We need the body-side half of a toy dog's left front leg. The datum is the pivot, at the hub shoulder that the leg bears on; the floor is 53.8 mm below. The hub's seat is 14 mm across, narrows by 1° a side and is 9.6 mm long. On its end sits a 2 mm clutch ring that lifts 1.3 mm, with 1.8 mm notches starting 9.4 mm ahead of the axis and 10.6 mm behind. The outer half meets this one about 11 mm outboard. It has 2.75 mm sockets 28.5 mm ahead and 22.8 down, and 6.5 ahead and 30.8 down, and a catch bar 13.1 mm above the pivot, from 13.1 to 15.5 mm outboard. The paw's 2.2 × 8 mm tapping screw arrives from below, 0.5 mm outboard, 15 ahead and 35.3 down. A 70 N sideways pull acts 45 mm down; the clutch passes up to 0.29 N·m. Annual quantity: 30,000.

A sideways pull of 70 N × 45 mm makes 3.1 N·m, and I size the grip on the hub for all of it. So the heart of this half is a sleeve, 17.6 mm across and 9.45 mm long, with a 14.2 mm bore that follows the seat's 1° taper. Two upright ribs, 6.5 mm fore and aft of the axis, lead the moment from it into the 1.6 mm shell.

I mould the piece in ABS, drawn sideways, so sleeve, ribs and dowels all lie along the draw. Two keys, 1.6 mm thick, stand beside the sleeve at unequal radii. They reach 0.7 mm beyond the lifted ring, so it can't jump off them.

Two 2.5 mm dowels align the outer half. Above the pivot a 6 mm wide hook passes under the catch bar, and its 0.8 mm barb snaps up behind it; a window in the wall lets the mould form it without a slide. Below, a lug takes the paw's screw; its hole runs across the draw, so the mould needs a slide there, with a pin that draws downward.

CAD program (CadQuery, mm):

```python
"""Front leg inner left.

The origin lies on the floor in the dog's middle plane, 53.8 mm below the brief's datum and 41.5 mm inboard of it; x runs outboard, y back and z up.
"""

import math
import cadquery as cq

FADES = (0, 1, 1, 1, 3)
WALL, DRAFT = 1.6, 0.6
SLOPE = math.tan(math.radians(DRAFT))
SHUT_DRAFT = 3  # the edges of openings at which cavity and core shut on each other
SHUT_SLOPE = math.tan(math.radians(SHUT_DRAFT))
LIP_H = 1.2  # torso, head and legs are half shells that meet in a lip, so they show a parting line
SCREW_PILOT = 1.75
TORSO_AT, PITCH, WHEELBASE = (0, 2, 61), 7.5, 110
PIVOT_Z = TORSO_AT[2] - WHEELBASE / 2 * math.sin(math.radians(PITCH))
JOINT_X = 41.5
SEAT_D = 14
SEAT_PLAY = 0.2
HUB_END = 9.6
SEAT_SLOPE = math.tan(math.radians(1))  # the draft of seat and sleeve
PAD_D, PAD_T, SLEEVE_D, SLEEVE_L = 19, 4, 17.6, HUB_END - 0.15
LEG_RIB_Y, LEG_RIB_T, LEG_RIB = 6.5, 1.1, ((22, 5.5), (7, 8.6), (-14, 8.6), (-27, -1))  # two ribs lead the sleeve's moment into the shell: height over the pivot, and depth
CLUTCH_T = 2
CLUTCH_LIFT = 1.3
KEYS, KEY_T, KEY_END = ((1, 9.6), (-1, 10.8)), 1.6, 14.2  # each key's side and inner radius: they differ, so that the ring goes in one way only
ANKLE_Z, ANKLE_L, ANKLE_W, ANKLE_RAKE = 21, 23, 17.3, 20  # the seam on the paw: mean height, half length, half width, fall to the heel

FRONT_PAW = (53, -15)
PROUD = (0, 0.4)  # thigh and shin, where they meet at the cuff
CUFF = ((-45, 39), (-27, 40), (-18, 41), (-11, 42), (-3, 39.5), (5, 35), (15, 32), (35, 30))
TIPS, PARTING = (-20, 75), ((ANKLE_Z, FRONT_PAW[0]), (54, 52))
ROWS = (  # height, front, back, depth inboard and outboard of the parting, rake
    (ANKLE_Z, FRONT_PAW[1] - ANKLE_L, FRONT_PAW[1] + ANKLE_L, ANKLE_W, ANKLE_W, ANKLE_RAKE),
    (33, -28, 13, 11.7, 17.5, 14),
    (44, -24.5, 18.5, 10, 18.5, 6),
    (54, -21, 21, 9.5, 19, 0),
    (69, -15, 15, 7, 13.5, 0),
)
FULL, PLAIN = 2.35, 0.15
LEG_PEGS, LEG_PEG_D = ((-13.5, 31), (8.5, 23)), 2.5  # dowels between the halves: y from the paw's middle, and z
HOOK_X, HOOK_UP, HOOK_W, HOOK_T = 57, 12, 6, 2  # a snap hook above the pivot keeps the halves shut at the top
BARB_H, BARB_L, BARB_RAMP = 0.8, 3, 0.45  # its ramp lets go once the paw is unscrewed and the shell is prised
ANKLE_SCREW_X, ANKLE_SEAT, ANKLE_LUG, ANKLE_GAP = 11, 18.5, (4.4, 8), 0.2  # a screw goes up through the paw into a lug of each half


def fair(points):
    """The fair curve (a natural cubic spline) through points, as a function; it runs on straight beyond them."""
    xs, ys = zip(*points)
    steps, bends = [b - a for a, b in zip(xs, xs[1:])], [0.0] * len(xs)
    slopes = [(b - a) / h for a, b, h in zip(ys, ys[1:], steps)]
    for i in [*range(1, len(steps))] * 30:
        bends[i] = (6 * (slopes[i] - slopes[i - 1]) - steps[i - 1] * bends[i - 1] - steps[i] * bends[i + 1]) / (2 * (steps[i - 1] + steps[i]))

    def at(x):
        i = min(max(sum(v <= x for v in xs) - 1, 0), len(steps) - 1)
        h, d = steps[i], min(max(x - xs[i], 0), steps[i])
        first, third = slopes[i] - h * (2 * bends[i] + bends[i + 1]) / 6, (bends[i + 1] - bends[i]) / h
        return ys[i] + first * d + bends[i] * d**2 / 2 + third * d**3 / 6 + (first + bends[i] * d + third * d**2 / 2) * (x - xs[i] - d)

    return at


def rails():
    """Middle, half width, depths and rake along the leg, before they fade toward its tips."""
    middle, half = sum(TIPS) / 2, (TIPS[1] - TIPS[0]) / 2
    rows = [(s, (low + high) / 2, (high - low) / 2, below, above, rake) for s, low, high, below, above, rake in ROWS]
    return [fair([(s, sizes[k] / (1 - ((s - middle) / half) ** 2) ** (fade / 2)) for s, *sizes in rows]) for k, fade in enumerate(FADES)]


RAILS = rails()


def parting(z):
    """The x of the parting at a height."""
    (z0, x0), (z1, x1) = PARTING
    return x0 + (x1 - x0) * (z - z0) / (z1 - z0)


def squared(angle):
    """The point at an angle on an oval of half sizes 1."""
    c, s = math.cos(angle), math.sin(angle)
    reach = PLAIN + (1 - PLAIN) * (abs(c) ** FULL + abs(s) ** FULL) ** (-1 / FULL)
    return c * reach, s * reach


def spot(t, u, inset=0):
    """The point of the skin at t (0 to pi, from tip to tip) and u (round the section, from the parting), or inset under it."""
    if inset:
        d = 0.0005
        outward = (spot(t + d, u) - spot(t - d, u)).cross(spot(t, u + d) - spot(t, u - d)).normalized()
        return spot(t, u) - outward * inset
    s = sum(TIPS) / 2 - (TIPS[1] - TIPS[0]) / 2 * math.cos(t)
    middle, half, below, above, rake = (rail(s) * math.sin(t) ** fade for rail, fade in zip(RAILS, FADES))
    c, d = squared(u)
    along = s + rake * ((1 - c) ** 2 / 4 - 0.5)
    deep = parting(along) * (1 - abs(d)) + parting(s) * abs(d) + (above if d > 0 else below) * d
    return cq.Vector(deep, middle + half * c, along)


def skin(inset=0, start=90, sections=28, points=36):
    """The leg, lofted through its sections, or the room that lies inset under its skin; each section starts and ends at the angle start."""
    turns = [math.radians(start + 360 * k / points) for k in range(points)]
    rings = [[spot(math.pi * (i + 0.5) / sections, u, inset) for u in turns] for i in range(sections)]
    for end in (0, -1):  # a small flat closes each tip
        level = sum(p.z for p in rings[end]) / points
        rings[end] = [cq.Vector(p.x, p.y, level) for p in rings[end]]
    wires = [cq.Wire.assembleEdges([cq.Edge.makeSpline(ring, periodic=True, parameters=list(range(points + 1)))]) for ring in rings]
    return cq.Workplane(obj=cq.Solid.makeLoft(wires))


def past(line, away, across):
    """All that lies on one side of a curve: its sheet is drawn out by across both ways, and swept by away."""
    curve = cq.Edge.makeSpline([p - across for p in line])
    first, last = curve.startPoint(), curve.endPoint()
    corners = [last, last + away, first + away, first]
    wire = cq.Wire.assembleEdges([curve, *(cq.Edge.makeLine(a, b) for a, b in zip(corners, corners[1:]))])
    return cq.Workplane(obj=cq.Solid.extrudeLinear(cq.Face.makeFromWires(wire), across * 2))


def slab(points, reach):
    """A profile in x and z, drawn out by reach both ways from y = 0."""
    return cq.Workplane("XZ", origin=(0, reach, 0)).polyline(points).close().extrude(2 * reach)


def rim(inset, height=0):
    """The line that runs round the leg's parting, inset under its skin and so high above it."""
    spots = [spot(abs(math.pi * (k + 0.5) / 40), math.pi * (k < 0), inset) for k in range(-40, 40)]
    return cq.Wire.assembleEdges([cq.Edge.makeSpline([cq.Vector(parting(p.z) + height, p.y, p.z) for p in spots], periodic=True)])


def half_shell(body, room, inside, short=LIP_H / 2):
    """The hollow inner half of the leg, with the bosses and ribs that stand inside it; it ends short of the parting, for its lip."""
    low, high = TIPS[0] - 40, TIPS[1] + 40
    beyond = slab([(parting(z) - short + x, z) for x, z in ((0, low), (0, high), (150, high), (150, low))], 150)
    return body.cut(room.union(beyond).cut(inside))


def lipped(shell, short):
    """The half shell with its lip: the inner half of its wall runs on, and laps the other shell's; it ends short of its rebate's floor."""
    middle = cq.Face.makeFromWires(rim(WALL / 2 + 0.05, -LIP_H / 2))
    level = [face for face in shell.faces("%PLANE").vals() if all(abs(v.X - parting(v.Z) + LIP_H / 2) < 1e-3 for v in face.Vertices())]
    edge = max(level, key=lambda face: face.Area())
    for face in edge.intersect(middle).Faces():
        shell = shell.union(cq.Solid.extrudeLinear(face, cq.Vector(LIP_H - short, 0, 0)), glue=True)
    return shell


def cone(place, r1, r2, length):
    return cq.Workplane(obj=cq.Solid.makeCone(r1, r2, length).moved(place))


def boss(place, d, length, slope=SLOPE):
    """A round boss or well, d across at its tip, that grows by the draft."""
    return cone(place, d / 2, d / 2 + length * slope, length)


def rib(place, width, height, length, slope=SLOPE, flank=None):
    """A rib or pocket, width by height at its tip, that grows by the draft; its flanks may have a slope of their own."""
    grow, spread = length * slope, length * (flank or slope)
    wedge = cq.Solid.makeWedge(width, length, height, -spread, -grow, width + spread, height + grow)
    upright = cq.Location((0, 0, 0), (1, 0, 0), 90) * cq.Location((-width / 2, 0, -height / 2))
    return cq.Workplane(obj=wedge.moved(place * upright))


def pilot(body, place, d, depth, lead_in=0.3, slope=SLOPE):
    """The body with a hole for a screw or peg, d across at its chamfered mouth, that narrows along +z by the draft."""
    hole = cone(place, d / 2, d / 2 - depth * slope, depth)
    return body.cut(hole).cut(cone(place, d / 2 + lead_in, d / 2 - lead_in, 2 * lead_in))


def inward(x, y, z):
    """The location at a place, with z inward and x back."""
    return cq.Location(cq.Plane((x, y, z), (0, 1, 0), (-1, 0, 0)))


def under_ankle(x, y, z):
    """All below the seam between leg and paw; it falls toward the inner side, for draft."""
    line = [cq.Vector(x, y + ANKLE_L * c, z + ANKLE_Z + ANKLE_RAKE * ((1 - c) ** 2 / 4 - 0.5)) for c in (k / 4 for k in range(-12, 13))]
    return past(line, cq.Vector(0, 0, -200), cq.Vector(70, 0, 70 * SLOPE))


def on_hook(x, z):
    """A place so far along the hook and above its back, with z inward."""
    return inward(HOOK_X + x, 0, PIVOT_Z + HOOK_UP + HOOK_T / 2 + z)


def corner(x, z, drop, run):
    """What a chamfer takes off a blade's tip at x and z: drop down its end (up if negative), and run along its drafted side."""
    back = run * math.cos(math.radians(DRAFT))
    lift = math.copysign(run * math.sin(math.radians(DRAFT)), drop)
    low, high = (x + back, z - 2 * drop - lift), (x - 2 * back, z + drop + 2 * lift)
    return slab([low, high, (low[0], high[1])], HOOK_W)


def hook():
    """The inner half's hook, as thick as its barb, with the lead-in."""
    part = rib(on_hook(BARB_L, (BARB_H - HOOK_T) / 2), HOOK_W - 2 * BARB_L * SHUT_SLOPE, HOOK_T + BARB_H, HOOK_X + BARB_L - JOINT_X - 1, flank=SHUT_SLOPE)
    return part.cut(corner(HOOK_X + BARB_L, PIVOT_Z + HOOK_UP + HOOK_T / 2 + BARB_H, 1, 1.8))


def hook_window():
    """The window in the inner wall, through which the mould forms the hook's back and the barb's ramp."""
    length = HOOK_X - JOINT_X + 3
    blade = rib(on_hook(BARB_RAMP, BARB_H), HOOK_W - 2 * BARB_RAMP * SHUT_SLOPE, 2 * BARB_H, length, slope=SHUT_SLOPE)
    blade = blade.intersect(rib(on_hook(BARB_RAMP, 2 * BARB_H), 2 * HOOK_W, 4 * BARB_H, length))  # the hook's back has the plain draft
    return blade.cut(corner(HOOK_X + BARB_RAMP, PIVOT_Z + HOOK_UP + HOOK_T / 2, -(BARB_H + 0.1), BARB_RAMP + 0.1))


def ankle_lug():
    """The lug for the paw's screw, which stands on the wall of the inner half."""
    x, y = FRONT_PAW[0] - ANKLE_SCREW_X, FRONT_PAW[1]
    lug = rib(inward(x + ANKLE_LUG[0] / 2, y, ANKLE_SEAT + 0.05 + ANKLE_LUG[1] / 2), ANKLE_LUG[0] - 0.1, ANKLE_LUG[1], 15)
    return pilot(lug, cq.Location((x, y, ANKLE_SEAT - 0.1)), SCREW_PILOT, ANKLE_LUG[1] + 1)


def leg_body():
    """A left leg before its ankle is cut, with the step at the cuff, which has draft toward the inner side."""
    below = past([cq.Vector(FRONT_PAW[0], y, z) for y, z in CUFF], cq.Vector(0, 0, -90), cq.Vector(70, 0, 70 * SLOPE))
    thigh, shin = (skin(-proud) for proud in PROUD)
    return thigh.cut(below).union(shin.intersect(below), glue=True)


def leg_sleeve():
    """The sleeve that turns on the hub, with its ribs and the keys for the clutch ring."""
    depth, key_top = max(x for _, x in LEG_RIB), HUB_END + CLUTCH_T + CLUTCH_LIFT + 0.7
    back, front = (rib(inward(JOINT_X + depth, side * LEG_RIB_Y, PIVOT_Z), LEG_RIB_T, 60, depth + 1) for side in (1, -1))
    outline = [(JOINT_X + x, PIVOT_Z + z) for z, x in ((LEG_RIB[0][0], -1), *LEG_RIB)]
    sleeve = back.union(front).intersect(slab(outline, 2 * LEG_RIB_Y))
    for side, radius in KEYS:
        key = rib(inward(JOINT_X + key_top, -side * (radius + KEY_END) / 2, PIVOT_Z), KEY_END - radius, KEY_T - 0.05, key_top)
        sleeve = sleeve.union(key.faces(">X").edges().chamfer(0.4))
    sleeve = sleeve.union(rib(inward(JOINT_X + depth, 0, PIVOT_Z), 2 * KEY_END - 1, LEG_RIB_T, depth))
    return sleeve.union(boss(inward(JOINT_X + SLEEVE_L, 0, PIVOT_Z), SLEEVE_D, SLEEVE_L, slope=SEAT_SLOPE))


def inner_blank():
    """The inner half of a left leg, before its ankle and the hook's window are cut."""
    inside = ankle_lug().union(hook()).union(leg_sleeve())
    for y, z in LEG_PEGS:
        x, y = parting(z) + 6, FRONT_PAW[1] + y
        inside = (
            inside.union(cone(inward(x, y, z), LEG_PEG_D / 2 - 0.35, LEG_PEG_D / 2 - 0.02, 0.5))
            .union(boss(inward(x - 0.5, y, z), LEG_PEG_D - 0.04, 4.5))
            .union(boss(inward(x - 5, y, z), LEG_PEG_D + 0.8, 22))
        )
    shell = half_shell(leg_body(), skin(WALL), inside)
    on_joint = cq.Location(cq.Plane((JOINT_X, 0, PIVOT_Z), (0, -1, 0), (1, 0, 0)))
    shell = shell.union(boss(on_joint, PAD_D, PAD_T))  # the pad bears on the hub's shoulder
    shell = pilot(shell, on_joint, SEAT_D + SEAT_PLAY, HUB_END, slope=SEAT_SLOPE)
    return lipped(shell, short=0.35)


result = inner_blank().cut(under_ankle(*FRONT_PAW, ANKLE_GAP)).cut(hook_window())
```
